Two auxiliary contacts of a contactor, one normally open and one normally closed, must never be closed together, and one part on the magnet's carrier works both, shows the switch position and can drive an add-on front block. In mm forward from the carrier's front face at rest, the open bridge lies at x = −5.25 with its back at 12.2 and lands after 3.5 of the 5 mm stroke; the closed one lies at x = 5.25 with its front at 5.7 and must lift after 1.5; both are 0.8 thick, with 3.4 necks, 4.6 arms and springs 5 long when seated, of up to 1.6 N. The carrier offers a tower 9.8 wide with side ledges 0.7 deep at −6.3 and gaps beside it 4.2 wide with their floor at −8.3, the housings guide an 18 x 6 section at 0 to 1.5 and 13.4 to 17.5, and the cover's 18 x 5.4 window has its back at 23.5; 300,000 a year, indoors.

Timing decides the two windows. The open bridge sits on its seat and travels with the piece. The seat for the closed bridge stands 1.5 mm in front of it, so that bridge stays on its contacts for the first 1.5 mm and is then carried off. The other lands at 3.5 mm, which leaves 2 mm with both open. The two windows face opposite ways.

The body is 18 x 6 mm and long enough to remain 0.8 mm inside the front guide at full stroke. Two prongs end 0.4 mm behind the cover's window and sink 5 mm when the contactor is on. The T-slot between them can pull and push a front block's slider.

A foot rests on the carrier's tower, and two 1 mm legs hook under its ledges. They bend 0.5 mm over 6.7 mm: 1.5 x 1 x 0.5 / 6.7² = 1.7% strain, too much even once, at assembly: PBT with 30% glass is allowed about 1.2 to 1.5%, and the legs as drawn may crack. Before the part is made, they must be thinned from outside to 0.7 mm, which gives 1.5 x 0.7 x 0.5 / 6.7² = 1.2%. PBT-GF30 V0 hardly swells in damp air, which protects the sliding fit. Every feature opens along the thickness, so a mould without slides is enough.

The model, in build123d:

```python
"""Push piece. z runs forward from the contactor's mounting face; the carrier's front face at rest is at z = 59.5 (ROOF_Z)."""

from build123d import *

WALL, SKIN, THIN, DRAFT = 1.5, 1.3, 1.2, 0.5
PLAY = 0.25
BARB = 0.5
BODY_Z = 61
GAP = 3.5
WIPE = 1.5
MAIN_ARM = 7
ROOF_Z = BODY_Z - WALL
AUX_PITCH = 10.5
AUX_Z = 67.2
NO_X, NC_X, COIL_X = WAYS = [AUX_PITCH * k for k in (-0.5, 0.5, 1.5)]
AUX_T = 1
AUX_ARM = 4.6
AUX_NECK = 3.4
AUX_BRIDGE_T = 0.8
AUX_TIP_H = 0.5
NO_Z, NC_Z = AUX_Z + 2 * AUX_TIP_H + GAP, AUX_Z - AUX_T - 2 * AUX_TIP_H
BAR = 6
PUSH_X = 9
CATCH_Z = 53
TOWER_X = MAIN_ARM / 2 + 1.4
FIN_Z = CATCH_Z - 1.8
PRONG_X, PRONG_Z = (2.4, 5.9), 82.6
WINDOW = (18, 5.4)
NO_SPRING = (0.3, 3.2, 6, 6.3, 5)
FRONT = (0, 0, 1)
SIDES = [Plane.YZ]
ENDS = [Plane.XZ]
CUT = Mode.SUBTRACT


def span(size, middle=0):
    return size if isinstance(size, tuple) else (middle - size / 2, middle + size / 2)


def feature(sketch, plane, depth, draft=0, mirrors=(), mode=Mode.ADD):
    """Extrudes a sketch from a plane, drafts its walls, and mirrors it."""
    solids = extrude(sketch, depth, dir=FRONT, mode=Mode.PRIVATE).solids()
    if draft:
        solids = [solid.draft(solid.faces().sort_by(Axis.Z)[1:-1], Plane.XY, draft) for solid in solids]
    solids = [plane * solid for solid in solids]
    for about in mirrors:
        solids += [solid.mirror(about) for solid in solids]
    add(solids, mode=mode)


def pad(x, y, z, way=None, mirrors=(), r=0, draft=DRAFT, mode=Mode.ADD):
    """A rectangular boss that narrows along `way`, or has no draft without one."""
    low, high = (Vector(corner) for corner in zip(span(x), span(y), span(z)))
    size, along = high - low, Vector(way or FRONT)
    depth = abs(size.dot(along))
    plane = Plane((low + high - along * depth) / 2, z_dir=along)
    with BuildSketch(mode=Mode.PRIVATE) as outline:
        Rectangle(abs(size.dot(plane.x_dir)), abs(size.dot(plane.y_dir)))
        if r:
            fillet(outline.vertices(), r)
    feature(outline.sketch, plane, depth, draft if way else 0, mirrors, mode)


def pocket(*sizes, **words):
    pad(*sizes, **words, mode=CUT)


def rib(axis, reach, points, mirrors=(), mode=Mode.ADD):
    """A section of (y, z), (x, z) or (x, y) points, run along the axis X, Y or Z."""
    start, stop = span(reach)
    plane = {"X": Plane.YZ.offset(start), "Y": Plane.XZ.offset(-stop), "Z": Plane.XY.offset(start)}[axis]
    with BuildSketch(mode=Mode.PRIVATE) as section:
        Polygon(*points, align=None)
    feature(section.sketch, plane, stop - start, 0, mirrors, mode)


def bridge_window(x, seat, way, thickness, neck, arm, spring):
    """A window for one bridge and its spring: the bridge goes in at the wide end and drops with its neck into the narrow one."""
    step, end = seat + way * (thickness + WIPE + 0.4), seat + way * (thickness + spring[4])
    half = [(neck / 2 + 0.2, seat), (neck / 2 + 0.2, step), (arm / 2 + 0.2, step), (arm / 2 + 0.2, end)]
    rib("Y", BAR, [(x + u, z) for u, z in half] + [(x - u, z) for u, z in reversed(half)], mode=CUT)
    with Locations((x, 0, end)):
        Cylinder(spring[1] / 2 - spring[0] - 0.2, 1)


back, front = NC_Z + WIPE - AUX_BRIDGE_T - NO_SPRING[4], NO_Z + AUX_BRIDGE_T + NO_SPRING[4]
with BuildPart() as piece:
    pad(2 * PUSH_X, BAR, (back - THIN, front + THIN))
    pad(PRONG_X, WINDOW[1], (front, PRONG_Z), None, SIDES)
    pocket(sum(PRONG_X), BAR, (front + THIN, PRONG_Z - SKIN))  # T-slot that pulls the slider of a front block
    # foot and snap legs
    pad(MAIN_ARM, BAR, (ROOF_Z, back))
    rib("Y", BAR, [(TOWER_X + 1, FIN_Z + PLAY), (TOWER_X + 1, back), (TOWER_X, back), (TOWER_X, CATCH_Z), (TOWER_X - BARB, CATCH_Z),
                   (TOWER_X - BARB, CATCH_Z - 0.5), (TOWER_X + 0.3, FIN_Z + PLAY)], SIDES)
    # the NC bridge faces the other way
    bridge_window(NO_X, NO_Z, 1, AUX_BRIDGE_T, AUX_NECK, AUX_ARM, NO_SPRING)
    bridge_window(NC_X, NC_Z + WIPE, -1, AUX_BRIDGE_T, AUX_NECK, AUX_ARM, NO_SPRING)
    pocket((WALL - PUSH_X, -1), (WALL / 2, BAR), (back, NO_Z - WALL), None, ENDS)
    pocket((1, PUSH_X - WALL), (WALL / 2, BAR), (NC_Z + WIPE + WALL, front), None, ENDS)

result = piece.part
```
